Closing the open back of a surge protection plug, this part must be finger-safe at 65 °C, meet V-0 and go on without glue or welding, 100,000 a year. From the card's middle at the base's seat (x right, y up, mm; depths from the outer face), its outline matches the shell's: x -9.9 to 10.6 at the seat, -22.6 to 13.8 over nose and grip ribs, 14.7 at the lip at top right, up to y 53.5. The shell, whose rim lies 0.8 deep, has two 1.4 mm bars with far faces 4.1 deep at x 3.2, y 33.5 and 44, and 1.3 mm bores at (9.4, 5.5), (-8.6, 5.5), (-18.8, 22.7) and (-20.9, 46.7); the board's back lies 1.7 deep with leads 0.7 proud, a 5 x 7.6 gas tube 3.1 deep at (2.3, 13.8), a key's 1 mm lug at (-16.1, 10.6) and a 2 mm light beam at (-15.8, 15.7).

Without glue or welding, the closure has to hold itself. It is a 0.8 mm plate with its hooks and pegs moulded on, in unfilled PA6 V0.

Two pairs of hooks grip the shell's bars from both sides. Each arm is 0.7 mm thick and 3.4 mm long to its barb, which catches by 0.3 mm. Snapping on strains it by 1.5 x 0.7 x 0.3 / 3.4² = 2.7%, which could crack a glass-filled grade. A window under each barb lets the mould form its underside without a slide.

The hooks sit near the middle of the body, so four hexagonal pegs hold the tongue and the left edge. They measure 1.5 mm over the corners and crush into the 1.3 mm bores.

Three ribs 0.9 mm high carry the board and keep its leads 0.2 mm off the plate. A cradle for the tube leaves 0.55 mm of wall. The beam has a 4 mm hole.

The model, in FreeCAD:

```python
"""Plug cover, seen from its inner side.

The brief's zero, the card's middle at the base's seat, lies at (CARD_X, SEAT) = (-4.3, 46.5) here. Z is the depth from the outer face.
"""

import math

import FreeCAD as App
import Part
from FreeCAD import Vector

WIDTH = 6.2
SKIN = 0.8
DRAFT = 0.5
MID = WIDTH / 2
BARB, BARB_L, BARB_PLAY = 0.3, 1.3, 0.1  # the covers' snap hooks
PLUG_LEDGE = 4.1
PLUG_HOOK_T = 0.7
PEG_D = 1.3
SHOULDER = 65.8
SEAT = 46.5
KEY_SEAT = 53
PLUG_LEFT = -24.6
PLUG_RIGHT = 9.1
KEY_X = -20.4
KEY_T = 1.25
KEY_GAP = 0.1
LUG_AT = 1.5
KEY_TOP = KEY_SEAT + 2 * KEY_T + KEY_GAP
LIGHT = (-20.1, 62.2)
LIGHT_D = 4
GRIP_Y, GRIP_PITCH, GRIP_RIBS = 76.5, 2.5, 7
SLOT_PAIRS = [(-1.1, 80), (-1.1, 90.5)]
PLUG_HOOKS = [(x, y + s * 0.7, -90 * s, 3.7) for x, y in SLOT_PAIRS for s in (1, -1)]
PLUG_POSTS = [(5.1, 52), (-12.9, 52), (-23.1, 69.2), (-25.2, 93.2)]
BOARD_Z = 1.7
CARD_X = -4.3
CARD_W = 16.2
TUBE_D = 5
LINE_TUBE = (-2, 60.3)
LINE_TUBE_L = 7.6
FLAG_Y = 80
CHANNELS = [FLAG_Y + 5.25, FLAG_Y - 5.25]
PLUG_EDGE = [
    (-23.8, KEY_TOP), (-17, KEY_TOP, 0.2), (-17, KEY_SEAT + 0.1), (-14.3, KEY_SEAT + 0.1, 1.1), (-14.2, SEAT + 0.1, 0.9),
    (6.3, SEAT + 0.1, 0.9), (6.8, SHOULDER, 0.9), (PLUG_RIGHT, SHOULDER), (PLUG_RIGHT, 95.2, 0.6), (10.4, 96, 0.5),
    (10.4, 97.7, 0.5), (8.9, 97.7, 0.4), (8.9, 96, 0.2), (2.7, 96.5, 0.2), (2.9, 97.7, 0.4), (0.4, 100, 0.8), 100,
    (-26.9, 96.2, 1.5), (-26.9, 91.6, 2.5), (PLUG_LEFT, 89.3), (PLUG_LEFT, SHOULDER), (-23.8, SHOULDER)]


def outline(*points):
    """A skin through corners (x, y) or (x, y, fillet). A lone number makes that side an arc of this radius."""
    edges = []
    start, radius = Vector(*points[0][:2]), 0
    for point in (*points[1:], points[0]):
        if isinstance(point, tuple):
            end = Vector(*point[:2])
            if radius:
                half = (end - start) * 0.5
                rise = radius - math.sqrt(radius ** 2 - half.Length ** 2)
                outward = Vector(half.y, -half.x, 0).normalize()
                edges.append(Part.Arc(start, start + half + outward * rise, end).toShape())
            else:
                edges.append(Part.makeLine(start, end))
            start, radius = end, 0
        else:
            radius = point
    skin = Part.Face(Part.Wire(edges)).extrude(Vector(0, 0, SKIN))
    for x, y, r in (p for p in points if isinstance(p, tuple) and len(p) == 3):
        middle = Vector(x, y, SKIN / 2)
        corner = [e for e in skin.Edges if e.CenterOfMass.distanceToPoint(middle) < 1e-4]
        skin = skin.makeFillet(r, corner)
    return skin


def lug_window(y):
    return Part.makeBox(1.2, 1, SKIN, Vector(KEY_X - 0.6, y - 0.5, 0))


def tube_relief(place, length):
    """A gas tube is thicker than the room between the side walls, and lies in a cradle in each"""
    start = Vector(place[0] - length / 2 - 0.3, place[1], MID)
    return Part.makeCylinder(TUBE_D / 2 + 0.05, length + 0.6, start, Vector(1, 0, 0))


def at_hook(shape, x, y, way):
    """Moves a shape to a hook; its Y becomes the way the barb points."""
    return shape.rotated(Vector(0, 0, 0), Vector(0, 0, 1), way - 90).translated(Vector(x, y, 0))


def side_prism(points, half):
    """Extrudes a polygon of (y, z) points to both sides of X = 0."""
    corners = [Vector(-half, y, z) for y, z in points]
    return Part.Face(Part.makePolygon(corners + corners[:1])).extrude(Vector(2 * half, 0, 0))


def hook(length, ledge, thickness):
    under, tip = ledge + BARB_PLAY, ledge + BARB_L
    half = length / 2 - 0.15
    lean = (tip - SKIN) * math.tan(math.radians(DRAFT))
    # the wedge narrows along Y, and is then stood up along Z
    arm = Part.makeWedge(
        -half, SKIN, 0.03, 0.03 + lean, lean - half,
        half, tip, 0.03 + thickness, 0.03 + thickness - lean, half - lean)
    arm = arm.rotated(Vector(0, 0, 0), Vector(1, 0, 0), 90)
    barb = side_prism(
        [(-0.2, SKIN), (-0.03, SKIN), (0, under), (BARB, under), (BARB, under + 0.4), (-0.2, tip)], length / 2 - 0.7)
    # the back slopes, so that the bent tip clears its slot
    back = side_prism([(-0.65, tip), (-1, tip), (-1, ledge - 1)], length)
    return arm.fuse(barb).cut(back).removeSplitter()


def barb_windows(hooks):
    return [at_hook(Part.makeBox(length - 1.4, 1.03, SKIN, Vector(0.7 - length / 2, -0.03, 0)), x, y, way)
            for x, y, way, length in hooks]


def add_hooks(cover, hooks, ledge, thickness):
    """Snap hooks on a cover, each with a window under its barb."""
    for window in barb_windows(hooks):
        cover = cover.cut(window)
    arms = [at_hook(hook(length, ledge, thickness), x, y, way) for x, y, way, length in hooks]
    return cover.multiFuse(arms).removeSplitter()


def add_pegs(cover, places, start, end):
    """Hexagonal pegs on a cover, whose corners crush 0.2 in the round holes of the posts."""
    r = PEG_D / 2 + 0.1
    corners = [Vector(r * math.cos(n * math.pi / 3), r * math.sin(n * math.pi / 3), start) for n in range(6)]
    peg = Part.Face(Part.makePolygon(corners + corners[:1])).extrude(Vector(0, 0, end - start))
    peg = peg.makeChamfer(0.3, [e for e in peg.Edges if e.CenterOfMass.z > end - 0.01])
    return cover.multiFuse([peg.translated(Vector(x, y, 0)) for x, y in places]).removeSplitter()


def grip_ribs():
    rib = outline((-0.2, -0.7), (0.45, 0, 0.25), (-0.2, 0.7))
    return [rib.translated(Vector(PLUG_RIGHT, GRIP_Y + n * GRIP_PITCH, 0)) for n in range(GRIP_RIBS)]


cover = outline(*PLUG_EDGE).multiFuse(grip_ribs()).removeSplitter()
cover = cover.cut(Part.makeCylinder(LIGHT_D / 2, SKIN, Vector(*LIGHT, 0)))
cover = cover.cut(lug_window(KEY_TOP + LUG_AT))
cover = add_hooks(cover, PLUG_HOOKS, PLUG_LEDGE, PLUG_HOOK_T)
cover = add_pegs(cover, PLUG_POSTS, SKIN, 3.2)
cover = cover.multiFuse([
    Part.makeBox(CARD_W, 0.7, BOARD_Z - SKIN, Vector(CARD_X - CARD_W / 2, y + 0.1, SKIN))
    for y in (SEAT, *CHANNELS)])  # ribs under the board
cover = cover.cut(tube_relief(LINE_TUBE, LINE_TUBE_L))

result = cover.removeSplitter()
Part.show(result)
```
